Two side windows of a pool robot's filter basket each need a frame that holds filter cloth and comes out for washing without tools, so we make 80,000 a year. The window is 104.2 mm wide and 144 mm high with 3 mm corners, in a wall 2.4 mm thick. Inside, the wall is flat for 58 mm either side of the window's middle, 28 mm above the window and 22 mm below it. The cloth is polyester, 103 x 142 x 0.4 mm. Chlorinated water flows outward through it, and when it clogs the pump loads the whole window with 0.05 bar, about 75 N.

The load acts outward, so the frame goes in from the inside and a flange takes the 75 N on the wall; the snaps only hold it during handling. The flange is 2 mm thick and laps the window by about 4 mm all round, with a tab above.

I mould the frame in PP directly onto the cloth, which seals its edge without glue. Two uprights and a crossbar stand outside the cloth and back it against the flow, in six fields of about 30 x 67 mm. The uprights show inside as well, where the melt passes through the cloth and locks it. Some 110 cm² stay open.

A rim passes through the window with 0.15 mm of room above and below. Four barbs, two at the top and two at the bottom, catch 0.6 mm behind the wall's outer face with 0.25 mm of play. Openings in the flange under each barb let the mould core form them, so no slides are needed.

CAD program (CadQuery, mm):

```python
"""Short panel."""

import cadquery as cq

WINDOW_H = 144
WINDOW_SHORT = 104
MESH_T = 0.4

BASKET_WALL = 2.4
PANEL_BARB = BASKET_WALL + 0.25


def rounded(width, height, r):
    return cq.Sketch().rect(width, height).vertices().fillet(r)


def panel_mesh(wide):
    return cq.Workplane("XY", origin=(0, 0, -2)).placeSketch(rounded(wide - 1, WINDOW_H - 2, 3)).extrude(MESH_T)


def barb_windows(wide, top):
    """The rooms under a panel's four barbs, which the mould's core reaches through."""
    return (
        cq.Workplane("XY", origin=(0, 0, -3))
        .rarray(wide / 2, WINDOW_H + 2 - 0.22, 2, 2)
        .rect(11, 2 + 0.22)
        .extrude(top + 3)
    )


wide = WINDOW_SHORT
bars = 2

w, h = wide / 2, WINDOW_H / 2
barbs = [(x, way) for x in (-w / 2, w / 2) for way in (-1, 1)]

# plate with its tab
tab = (
    cq.Sketch()
    .polygon([(-32, h), (32, h), (26, h + 15), (-26, h + 15), (-32, h)])
    .vertices(">Y")
    .fillet(5)
)
panel = (
    cq.Workplane("XY", origin=(0, 0, -2))
    .placeSketch(rounded(wide + 8, WINDOW_H + 8, 4))
    .extrude(2)
    .union(cq.Workplane("XY", origin=(0, 0, -2)).placeSketch(tab).extrude(2))
)

# drafted rim
panel = panel.union(
    cq.Workplane("XY").placeSketch(rounded(wide - 0.3, WINDOW_H - 0.3, 3)).extrude(BASKET_WALL + 2, taper=1)
)
panel = panel.cut(
    cq.Workplane("XY", origin=(0, 0, MESH_T - 2))
    .placeSketch(rounded(wide - 6, WINDOW_H - 6, 2))
    .extrude(8 - MESH_T, taper=-1)
)

uprights = [wide * (k / (bars + 1) - 0.5) for k in range(1, bars + 1)]
feet = [(x, 0) for x in uprights]
heads = [(x, h - 7.5) for x in uprights]

inside = cq.Workplane("XY", origin=(0, 0, MESH_T - 2))
bar_t = 1.2 - (MESH_T - 2)
panel = (
    panel.union(inside.pushPoints(feet).rect(4, WINDOW_H - 4).extrude(bar_t))
    .union(inside.rect(wide - 4, 4).extrude(bar_t))
    .union(inside.pushPoints(heads).circle(6.5).extrude(bar_t))  # round pads at their heads
)

# they show inside too, where the melt passes through the cloth
under = cq.Workplane("XY", origin=(0, 0, -3))
panel = panel.union(under.pushPoints(feet).rect(6, WINDOW_H + 4).extrude(1)).union(
    under.pushPoints(heads).circle(6.5).extrude(1)
)

for x, way in barbs:
    panel = panel.union(
        cq.Workplane("YZ", origin=(x - 5, 0, 0))
        .polyline(
            [
                (way * (h - 1), PANEL_BARB),
                (way * (h + 0.6), PANEL_BARB),
                (way * (h - 0.3), BASKET_WALL + 2),
                (way * (h - 1), BASKET_WALL + 2),
            ]
        )
        .close()
        .extrude(10)
    )

panel = panel.cut(barb_windows(wide, 0)).cut(panel_mesh(wide))

result = panel
```
